- Job: guide three wires and a screwdriver into the spring terminals of a 690 V adapter, and keep fingers out (IP20).
- Datum: x from mid-plane, y back from the front, z up from the adapter's bottom. Terminals at x -10.5, 0, 10.5.
- Wires: up to 3.9 mm across, to pass under a copper tongue whose underside is at z 185.5. Its turned-up tip starts at y 17.
- Blade: 3.5 mm wide. It must meet the spring's ramp at about y 22, z 192, and its tip then rises.
- Housing behind: chambers 9 mm wide, ceiling at z 198, with partitions between them.
- Cover in front: 2 mm thick at y 10 to 12, with an opening from z 179.1 upwards and from x -15.3. A housing corner stands at x 15.3.
- A pull on a wire, up to 80 N, or a levering blade must not tip it out.
- Self-extinguishing. 50,000 a year.

Wire and blade enter close together but must arrive at different heights, so each terminal gets a keyhole that separates them.

- **Wire funnel:** 7.2 mm at the mouth, narrowing to 5.1 mm. Its floor stays level, so strands do not catch on a step.
- **Blade slot:** up to 4.9 mm wide, over a floor that climbs from z 188.7 at y 8 to 192.3 at the back and so delivers the blade onto the ramp. Relief above it lets the tip rise.
- **Protection:** a 12 mm test finger cannot enter a 7.2 mm mouth.
- **Holding:** a flange 1.2 mm wide lies behind the cover, below and on the left. Three spouts, 8.6 mm wide, reach back to y 20.6 under the chambers' ceiling and resist tipping.

It is injection moulded in PA6-GF30 V0. Pins form the keyholes, and side slides core the thick brow above them. Slots in the back take the housing's partitions.

The part in CadQuery (millimetres):

```python
"""Terminal cap."""

import cadquery as cq

WIDTH = 45
LENGTH = 200
WALL, RIB, DRAFT, PLAY, SNUG = 2, 1.5, 0.5, 0.2, 0.1
FACE = 10
HALF = WIDTH / 2
CEILING = LENGTH - WALL
CORNER_X = 15.3
SNAP_T = 1.2
POLE_PITCH = 10.5
CAP_FRONT, CAP_PLATE, CAP_BOTTOM, CAP_BROW, BROW_Y = 1, 8, 179.3, 193.7, 3.2
MOUTH_Z, MOUTH_D, BLADE_W, TOWER_W = 185, 7.2, 4.9, 9.5
CAP_BACK, FLANGE, THROAT_Y, THROAT_Z, THROAT_D, SPOUT_Y, SPOUT_W = 13.6, 1.2, 16.5, 184, 5.1, 20.6, 8.6
BRIDGE_LOW, BRIDGE_HIGH, RELIEF_Y, RELIEF_Z, RELIEF_W = 186.7, 192.3, 4, 195.2, 4.4
TERMINAL_Z = 185.5
SIDES = (-1, 1)


def pad(start, end, x0, x1, z0, z1, taper=DRAFT):
    """A block along y. It narrows by the draft from start to end."""
    origin = ((x0 + x1) / 2, start, (z0 + z1) / 2)
    wide, high = x1 - x0, z1 - z0
    if end > start:
        outline = cq.Workplane("ZX", origin=origin).rect(high, wide)
    else:
        outline = cq.Workplane("XZ", origin=origin).rect(wide, high)
    return outline.extrude(abs(end - start), taper=taper)


def sloped_pocket(x0, x1, y0, y1, level, z0, z1):
    """A drafted pocket from y0 to y1, with one end at a level and the other sloping from z0 to z1."""
    side = (
        cq.Workplane("YZ", origin=(x0, 0, 0))
        .polyline([(y0, level), (y0, z0), (y1, z1), (y1, level)])
        .close()
        .extrude(x1 - x0)
    )
    return pad(y0, y1, x0, x1, min(level, z0), max(level, z0)).intersect(side)


CAP_POCKET = [
    (BROW_Y - 0.8, CAP_BROW + 1.3),
    (CAP_PLATE - 0.4, CAP_BROW + 1.3),
    (CAP_PLATE - 0.4, LENGTH - 1.3),
    (BROW_Y + 0.6, LENGTH - 1.3),
]

half, top, lanes = CORNER_X - PLAY, LENGTH - SNUG, [(k - 1) * POLE_PITCH for k in range(3)]

# Plate, with a flange that lies behind the cover's front, below and on the left
cap = pad(CAP_BACK, CAP_PLATE, -half, half, CAP_BOTTOM, top)
cap = cap.union(pad(CAP_BACK, FACE + WALL + SNUG, -half - FLANGE, half, CAP_BOTTOM - FLANGE, top))

# Three towers on a web, with a sloping brow
for x in lanes:
    tower = (
        cq.Workplane("XZ", origin=(x, CAP_PLATE, MOUTH_Z))
        .moveTo(-TOWER_W / 2, top - SNUG - MOUTH_Z)
        .lineTo(-TOWER_W / 2, 0)
        .threePointArc((0, -TOWER_W / 2), (TOWER_W / 2, 0))
        .lineTo(TOWER_W / 2, top - SNUG - MOUTH_Z)
        .close()
        .extrude(CAP_PLATE - CAP_FRONT, taper=DRAFT)
    )
    cap = cap.union(tower)
cap = cap.union(pad(CAP_PLATE, CAP_PLATE - RIB, -POLE_PITCH, POLE_PITCH, MOUTH_Z, top - PLAY, taper=0))
brow = (
    cq.Workplane("YZ")
    .polyline([(CAP_FRONT, CAP_BROW), (BROW_Y, LENGTH), (CAP_FRONT, LENGTH)])
    .close()
    .extrude(HALF, both=True)
)
cap = cap.cut(brow)

# Spouts reach under the chambers' roof, so that a pull on a wire cannot tip the cap
for x in lanes:
    cap = cap.union(pad(CAP_BACK, SPOUT_Y, x - SPOUT_W / 2, x + SPOUT_W / 2, CAP_BOTTOM + 1, CEILING - SNUG))

for x in lanes:
    # Keyhole: a wire funnel whose floor stays level, and a blade slot
    funnel = (
        cq.Workplane("XZ", origin=(x, CAP_FRONT, MOUTH_Z))
        .circle(MOUTH_D / 2)
        .workplane(offset=CAP_FRONT - THROAT_Y)
        .center(0, THROAT_Z - MOUTH_Z)
        .circle(THROAT_D / 2)
        .loft()
    )
    cap = cap.cut(funnel)
    blade0, blade1 = x - BLADE_W / 2, x + BLADE_W / 2
    cap = cap.cut(pad(CAP_FRONT, CAP_PLATE, blade0, blade1, MOUTH_Z, CAP_BROW - SNUG))
    # The slot's floor leads the blade up to the spring's ramp, and its roof lets the tip rise; room for the copper's tip
    relief0, relief1 = x - RELIEF_W / 2, x + RELIEF_W / 2
    cap = cap.cut(sloped_pocket(blade0, blade1, CAP_FRONT, SPOUT_Y, CAP_BROW - SNUG, BRIDGE_LOW, BRIDGE_HIGH))
    cap = cap.cut(sloped_pocket(relief0, relief1, CAP_BACK, RELIEF_Y, CAP_BROW - 1, RELIEF_Z, CAP_BROW - PLAY))
    cap = cap.cut(pad(SPOUT_Y, CAP_BACK, relief0 - SNUG / 2, relief1 + SNUG / 2, CAP_BROW - 1, LENGTH, taper=0.25))
    cap = cap.cut(pad(CAP_BACK, CAP_PLATE + 1, relief0, relief1, RELIEF_Z + SNAP_T, top - SNAP_T))
    wide, high = THROAT_D + PLAY, 2 * (TERMINAL_Z - THROAT_Z) + THROAT_D - PLAY
    middle = TERMINAL_Z - PLAY
    cap = cap.cut(pad(SPOUT_Y, THROAT_Y, x - wide / 2, x + wide / 2, middle - high / 2, middle + high / 2))

# Slots for the base's partitions, and the cored brow
for s in SIDES:
    x = s * POLE_PITCH / 2
    cap = cap.cut(pad(CAP_BACK, CAP_PLATE, x - RIB / 2, x + RIB / 2, MOUTH_Z - HALF, MOUTH_Z + HALF))
pocket = (
    cq.Workplane("YZ", origin=(-CORNER_X, 0, 0))
    .polyline(CAP_POCKET)
    .close()
    .extrude(CORNER_X, taper=DRAFT)
)
slit = pad(CAP_PLATE - 0.4, CAP_PLATE - 1.4, -CORNER_X, 1 - half, MOUTH_Z + 3, CAP_BROW - PLAY, taper=0)
for tool in (pocket, slit):
    cap = cap.cut(tool).cut(tool.mirror("YZ"))

result = cap
```
